We need the closing element for a quarter-turn water valve: a ball that floats between two soft seats. Take its centre as datum, with x along the pipe and z up the stem.

The seats have 25 mm bores. Their lips stand at x = ±14.77 when free, and the ball should push each back 0.2 mm. The chamber around it is 39.6 mm across. From above comes the stem's tang, 5.9 mm wide and 12 mm long, its foot at z = 14.7. Above the tang is a 12 mm collar with its underside at z = 18.45. With the valve open, the tang's length lies across the pipe.

When shut, the ball must be free to move along the flow onto the downstream seat. The stem can be forced with 15 N·m. Clear bore: 22 mm or more. Water up to 80 °C at 13.8 bar; 100,000 a year.

The seats set the sphere. A lip of 12.5 mm radius, pushed back to 14.97 mm from the centre, needs a diameter of 2 × √(12.5² + 14.97²) = 39 mm. The port is 25 mm, the same as the seats, so nothing steps into the flow.

I turn it from hollow C360 bar, since the port is then mostly there already. Polishing and chrome give the soft seats a smooth, hard surface. The rims of the port end in a narrow flat with a 0.3 mm radius, so that they don't cut the seats as they pass.

A 6 mm slot takes the tang. It runs right across the ball, which a cutter can do in one pass, and lies along the flow when shut, so the ball can float. Its floor at z = 14.5 leaves 2 mm of brass over the port. The top is cut flat at z = 18.3, 0.15 mm below the stem's collar.

CAD program (FreeCAD, mm):

```python
"""Ball."""

import math

import FreeCAD as App
import Part
from FreeCAD import Vector

PORT_D = 25
BALL_D, BALL_L, BALL_EDGE_R, BALL_TOP = 39, 29.4, 0.3, 18.3
SLOT_W, SLOT_FLOOR = 6, 14.5

# centre of the edge rounding, and where it runs into the sphere
edge_x = BALL_L / 2 - BALL_EDGE_R
edge_y = math.sqrt((BALL_D / 2 - BALL_EDGE_R) ** 2 - edge_x**2)
k = (BALL_D / 2) / (BALL_D / 2 - BALL_EDGE_R)

# middle of the edge rounding
mid_angle = math.atan2(edge_y, edge_x) / 2
mid_x = edge_x + BALL_EDGE_R * math.cos(mid_angle)
mid_y = edge_y + BALL_EDGE_R * math.sin(mid_angle)

p1 = Vector(-BALL_L / 2, PORT_D / 2, 0)
p2 = Vector(BALL_L / 2, PORT_D / 2, 0)
p3 = Vector(BALL_L / 2, edge_y, 0)
p4 = Vector(k * edge_x, k * edge_y, 0)
p5 = Vector(-k * edge_x, k * edge_y, 0)
p6 = Vector(-BALL_L / 2, edge_y, 0)

profile = Part.Wire([
    Part.LineSegment(p1, p2).toShape(),
    Part.LineSegment(p2, p3).toShape(),
    Part.Arc(p3, Vector(mid_x, mid_y, 0), p4).toShape(),
    Part.Arc(p4, Vector(0, BALL_D / 2, 0), p5).toShape(),
    Part.Arc(p5, Vector(-mid_x, mid_y, 0), p6).toShape(),
    Part.LineSegment(p6, p1).toShape(),
])
ball = Part.Face(profile).revolve(Vector(0, 0, 0), Vector(1, 0, 0), 360)

# room for the stem's collar
ball = ball.cut(
    Part.makeBox(BALL_D, BALL_D, BALL_D, Vector(-BALL_D / 2, -BALL_D / 2, BALL_TOP))
)

# shut, the slot lies along the flow and lets the ball float onto a seat
ball = ball.cut(
    Part.makeBox(SLOT_W, BALL_D, BALL_D, Vector(-SLOT_W / 2, -BALL_D / 2, SLOT_FLOOR))
)

result = ball
Part.show(result)
```
